This tube carries a dial indicator in its stand and guides the lower end of the measuring spindle. Distances run down the spindle's axis from the dial's centre.

- Case: aluminium ring with a 7 mm radial bore from 20 mm to a 10 mm spot face at 25.5 mm.
- Stand: clamps on 8 mm h6, with jaws up to 12 mm wide, anywhere close below the bezel, which ends at 29 mm. Clamping must not pinch the spindle.
- Spindle: 3.994 mm, sliding 1.3 mm. A second guide holds it 28.5 to 33.5 mm above the centre; the two are lapped in line.
- The 5 mm collar on the spindle's end rises to 49.7 mm; stay clear of it.
- Stand no more than 1 mm into the case's bore.
- A 100 N push on the spindle tries to draw the stem out of the case.
- Dry workshop, oil mist, bare hands.
- 8,000 a year.

Clamping and guiding must not meet, so I separate them along the bore. The spindle touches only a 4 mm land, 5 mm long, at the lower end. Above it the bore opens to 4.2 mm. From the bezel to the land that leaves 13.6 mm, enough for a 12 mm clamp, over a wall 1.9 mm thick.

The stem ends at 47.6 mm, 2.1 mm short of the risen collar, with a 1.1 mm taper outside.

The upper end is a 7.025 mm press seat with a lead-in. Its 4.9 mm of full contact gives 108 mm², which needs only 9 MPa to hold 100 N at a friction of 0.1. The step up to 8 mm lands on the spot face and sets the depth.

303 stainless resists handling and turns freely. The piece is turned, ground on both outside diameters and honed in the land, which is lapped in line once the stem is in the case.

CAD program (FreeCAD, mm):

```python
"""Stem."""

import FreeCAD as App
import Part
from FreeCAD import Vector

FIRM_PRESS = 0.025
CASE_BORE = 40
SEAT_D = 7
SPOT_HEIGHT = 25.5
STEM_D, STEM_END = 8, -47.6  # standard 8 h6 clamping stem
SPINDLE_D = 4
LAND, FREE_BORE = 5, 4.2  # the stem guides the spindle at its lower end only, clear of press seat and clamp
SHANK_R = (SEAT_D + FIRM_PRESS) / 2
STEM_PROFILE = [
    (FREE_BORE / 2, -CASE_BORE / 2), (SHANK_R - 0.2, -CASE_BORE / 2), (SHANK_R, -CASE_BORE / 2 - 0.6), (SHANK_R, -SPOT_HEIGHT),
    (STEM_D / 2, -SPOT_HEIGHT), (STEM_D / 2, STEM_END + 1.1), (STEM_D / 2 - 0.45, STEM_END), (SPINDLE_D / 2, STEM_END),
    (SPINDLE_D / 2, STEM_END + LAND), (FREE_BORE / 2, STEM_END + LAND + 0.1)]

outline = Part.makePolygon([Vector(r, 0, z) for r, z in STEM_PROFILE + STEM_PROFILE[:1]])
result = Part.Face(outline).revolve(Vector(0, 0, 0), Vector(0, 0, 1), 360)
Part.show(result)
```
